- What it does: turns with a fan shaft, carries the balls, and is locked to the shaft by a separate collar.
- Shaft: plain 25 mm bar, h6 to h9; bore tolerance to ISO 9628.
- Datum: shaft axis, with z = 0 in the plane of the balls and +z toward the collar.
- Ten 6.35 mm balls on a 36.5 mm circle, in an outer raceway of 42.86 mm; 0.025 mm radial play.
- Two rubber lips, 31.9 mm inside when free, touch at z = ±5.6 to 5.9. Each is pushed on from its own end. Steel seal plates with 33.3 mm holes have their outer faces at z = ±6.7.
- The collar has a 25.2 mm bore and a round recess centred 0.8 mm off the shaft axis, from z = 8.5 to a floor at z = 12. It is 31.7 mm wide at the mouth and widens inward by 7 degrees a side. It must slide on freely and lock within 90 degrees, either way.
- A hub may bear on the -z end.
- 1,200 N radial, 300 N axial, 20 N m at the collar, up to 3,000 rpm.

Rolling contact and the wedge both call for hard steel: 100Cr6, forged, turned, hardened to 60 to 64 HRC and ground. The cam is turned off centre before hardening.

The bore is 25 mm, +0.018/0. The raceway is 30.14 mm with a 3.30 mm groove radius, over 2.57 mm of wall. The land is 32.5 mm, which makes the lips 0.3 mm a side tight and leaves 0.4 mm to the plates. Lead-ins drop to 31.6 mm, below the lips' free size, so the lips start without catching.

The cam has the recess's 0.8 mm offset and 7 degree undercut. At 30.9 mm it has 0.83 mm of room a side, which locks at about 62 degrees plus 9 to 15 for play on the shaft. It is 4 mm long, so the collar's floor meets the nose before its rim meets the shoulder. A 0.5 mm root radius eases the thinnest wall, about 1.7 mm.

The back end is at z = -7.5, 0.8 mm proud of the plate, so a hub does not rub the seal.

The model, in OpenSCAD:

```openscad
// Inner ring.

$fn = 96;

BALL_D = 6.35;
PITCH_D = 36.5;
GROOVE_R = 0.52 * BALL_D;
RADIAL_PLAY = 0.025;  // group C3, set by gauging the raceways and choosing the balls to suit
INNER_RACE_D = PITCH_D - BALL_D - RADIAL_PLAY / 2;
BORE = 25;
NOSE_Z = 12;
NOSE_CHAMFER = 0.5;
BACK_Z = -7.5;  // it stands proud of the back seal, for a hub or shoulder to bear on
BACK_CHAMFER = 1;
LAND_D = 32.5;  // the lips run on the land
LEAD_IN = 0.8;
LEAD_IN_ANGLE = 30;
CAM_D = 30.9;
CAM_L = 4;
CAM_OFFSET = 0.8;  // the same as the collar's recess, which so slides on in line and wedges when turned either way
UNDERCUT = 7;
CAM_R = 0.5;

shoulder_z = NOSE_Z - CAM_L;
bore = BORE / 2;
land = LAND_D / 2;
end = land - LEAD_IN * tan(LEAD_IN_ANGLE);
root = CAM_D / 2 - CAM_L * tan(UNDERCUT);

// The blank runs 1 mm past the nose, which the waste then faces off.
module blank() {
    rotate_extrude()
        difference() {
            polygon([
                [bore + BACK_CHAMFER, BACK_Z],
                [end, BACK_Z],
                [land, BACK_Z + LEAD_IN],
                [land, shoulder_z - LEAD_IN],
                [end, shoulder_z],
                [land, NOSE_Z - CAM_L / 2],
                [land, NOSE_Z + 1],
                [bore + NOSE_CHAMFER + 1, NOSE_Z + 1],
                [bore, NOSE_Z - NOSE_CHAMFER],
                [bore, BACK_Z + BACK_CHAMFER]
            ]);
            translate([INNER_RACE_D / 2 + GROOVE_R, 0])
                circle(GROOVE_R);
        }
}

// All that lies around and above the cam, with the cam's root and rim rounded.
module waste() {
    rotate_extrude()
        intersection() {
            offset(r = CAM_R) offset(delta = -CAM_R)
                offset(r = -CAM_R) offset(delta = CAM_R)
                    polygon([
                        [root, shoulder_z],
                        [CAM_D, shoulder_z],
                        [CAM_D, NOSE_Z + 2],
                        [-2, NOSE_Z + 2],
                        [-2, NOSE_Z],
                        [CAM_D / 2, NOSE_Z]
                    ]);
            square([CAM_D, NOSE_Z + 2]);
        }
}

difference() {
    blank();
    translate([0, CAM_OFFSET, 0])
        waste();
}
```
